Robot finger joints turn on 3 mm steel pins (2.96 mm as made), and this is the plain bearing at the narrow end of a pin. One bush must serve two places, both reamed to 4.5 mm. The first is a plate 1.3 mm thick: the bush may stand out by up to 0.4 mm on the inner side, where wires pass, but not at all on the outer side, where a tendon wheel runs. The second is a plate 2.3 mm thick, where it must stay inside. The joint swings through 90 degrees at up to 100 degrees a second, greased, with about 170 N on this bush at full payload and 300 N for seconds. Ten go into each hand, so 2,000 a year.

Two plates of different thickness share this bush, so the thinner one sets its length: 1.6 mm. In the 1.3 mm plate it stands out 0.3 mm on the wire side, and in the 2.3 mm plate it stays inside.

It is phosphor bronze, turned, reamed and parted off in one chucking. The outside is 4.52 mm for a light press in the 4.5 mm seat, with a 0.2 mm lead-in at one end. The bore is 3.0 mm as made. The press closes it by about 0.01 mm, which leaves the pin about 0.03 mm, still enough to turn freely in grease.

Less the small chamfer at its mouth, the bore bears over 1.5 mm: 170 N / (3 x 1.5) = 38 MPa, and 67 MPa for seconds, which bronze takes at this slow swing.

CAD program (CadQuery, mm):

```python
"""Short bush."""

import cadquery as cq

PIN_D = 3
BUSH_D = 4.5
PRESS = 0.02
SHORT_BUSH_L = 1.6
LEAD = 0.1

# half section in (radius, z)
profile = [
    (PIN_D / 2 + LEAD, 0),
    ((BUSH_D - 0.2) / 2, 0),
    ((BUSH_D + PRESS) / 2, 0.2),
    ((BUSH_D + PRESS) / 2, SHORT_BUSH_L),
    (PIN_D / 2, SHORT_BUSH_L),
    (PIN_D / 2, LEAD),
]

result = cq.Workplane("XZ").polyline(profile).close().revolve(360, (0, 0, 0), (0, 1, 0))
```
